Two neighbouring jaw slides of a gripper must be held down by one plate, which lies on the body's top face. That face is z 0; x runs from the gripper's axis midway between the jaws, which lie at ±60°.

Each slide's shoulders are at z −0.05 and 7.47 mm to each side of its middle. Its neck is 8 mm wide, and its groove ends at z 6. The body has a 35 mm radius. Its M4 threads lie 16 and 26.7 mm out along each jaw and 12.2 mm beside it. A 4 mm dowel stands at x 18. A robot screw with an 8.5 mm head, at x 31, must stay reachable from above. A 1 mm sheet cover rests on the plate at z 4, ends at x 15, and has an M3 screw at x 12.2.

Each slide lifts this plate with up to 310 N when its jaw is loaded, and runs two million cycles. Greased, in oil mist. We need 1,500 a year, and plates must come off for service.

Steel slides rub along the underside under load, so the plate is 16MnCr5, milled from flat bar, case hardened, ground on that face and nickel plated.

In plan it is a V. Its edges stop 4.5 mm from each jaw's middle, 0.5 mm clear of the neck, and cover 3 mm of each shoulder. The V's inner edges, 16.5 mm from the jaws' middles, leave the robot screw open from above. At 5.5 mm thick it has 0.5 mm of air under the groove's top.

The lift acts outside the screws and pries. Taken about the V's inner edge, 310 × 10.5 / 4.3 is about 760 N, which one M4 bears easily. There are four, with sunk seats. The dowel hole is 4.04 mm, free on the dowel. The slides overhang the plate, so it can't lift; it slides out once the dowel is drawn. A step at 4 mm, out to x 15.3, takes the sheet cover, with an M3 thread for its screw.

CAD program (build123d, mm):

```python
"""Guide plate."""

from math import cos, radians, sin
from build123d import *

EDGE_BREAK = 0.3
CLEARANCE_HOLE = {3: 3.4, 4: 4.5, 5: 5.5}
BODY_D = 70
NECK_W = 8
PLATE_T, PLATE_TONGUE, PLATE_EDGE, PLATE_CROTCH_R = 5.5, NECK_W / 2 + 0.5, 16.5, 14
PLATE_BEVEL, PLATE_RIM_BEVEL, PLATE_NOSE, PLATE_STEP, PLATE_STEP_H = 2.5, 0.7, 9, 15.3, 4
PLATE_SCREWS_X, PLATE_SCREW_Y, SCREW_SEAT_D = (16, 26.7), 12.2, 8  # along and beside a jaw
DOWEL_D, DOWEL_R = 4, 18
DOWEL_SLIP_D = 4.04
COVER_SCREW_R = 12.2
UP = (Align.CENTER, Align.CENTER, Align.MIN)
DOWN = (Align.CENTER, Align.CENTER, Align.MAX)
FAR = 100  # beyond every piece


def polar(r, angle, y=0):
    """The point r out along an angle, and y to the left of that line."""
    a = radians(angle)
    return r * cos(a) - y * sin(a), r * sin(a) + y * cos(a)


def mouth(d, width=EDGE_BREAK):
    """The lead-in of a hole, at the current locations."""
    Cone(d / 2 - width, d / 2 + width, 2 * width, align=DOWN, mode=Mode.SUBTRACT)


def circles(shape, d, z):
    """The round edges of one diameter at one height."""
    return [e for e in shape.edges().filter_by(GeomType.CIRCLE) if abs(e.radius - d / 2) < 1e-4 and abs(e.arc_center.Z - z) < 1e-4]


def plate_screws(angle=0):
    """The four screws of a guide plate whose middle lies at an angle."""
    return [polar(x, angle + way * 60, -way * PLATE_SCREW_Y) for way in (-1, 1) for x in PLATE_SCREWS_X]


def vee(beside, radius=0):
    """What lies between two jaws, at least `beside` from the middle of each."""
    apex = beside / sin(radians(60))
    with BuildSketch() as sector:
        Polygon((apex, 0), polar(FAR, -60, beside), polar(FAR, 60, -beside), align=None)
        if radius:
            fillet(sector.vertices().sort_by(Axis.X)[0], radius)
    return sector.sketch


def plate_outline():
    with BuildSketch() as outline:
        Circle(BODY_D / 2)
        add(vee(PLATE_TONGUE), mode=Mode.INTERSECT)
        add(vee(PLATE_EDGE, PLATE_CROTCH_R), mode=Mode.SUBTRACT)
        Rectangle(2 * PLATE_NOSE, FAR, mode=Mode.SUBTRACT)
    return outline.sketch


with BuildPart() as plate:
    extrude(plate_outline(), PLATE_T)
    chamfer(circles(plate, BODY_D, PLATE_T), PLATE_RIM_BEVEL)
    # Bevel of the V's inner edge
    extrude(Pos(Z=PLATE_T) * vee(PLATE_EDGE - PLATE_BEVEL, PLATE_CROTCH_R + PLATE_BEVEL), -PLATE_BEVEL, taper=45, mode=Mode.SUBTRACT)
    # Step for the centre cover
    with Locations((0, 0, PLATE_STEP_H)):
        Box(2 * PLATE_STEP, FAR, PLATE_T, align=UP, mode=Mode.SUBTRACT)
    with Locations(*[(*at, PLATE_T) for at in plate_screws()]):
        CounterBoreHole(CLEARANCE_HOLE[4] / 2, SCREW_SEAT_D / 2, PLATE_BEVEL)
    with Locations((DOWEL_R, 0, PLATE_T), Location((DOWEL_R, 0), (180, 0, 0))):
        Hole(DOWEL_SLIP_D / 2)
        mouth(DOWEL_D)
    with Locations((COVER_SCREW_R, 0)):
        Hole(3 / 2)  # M3

result = plate.part
```
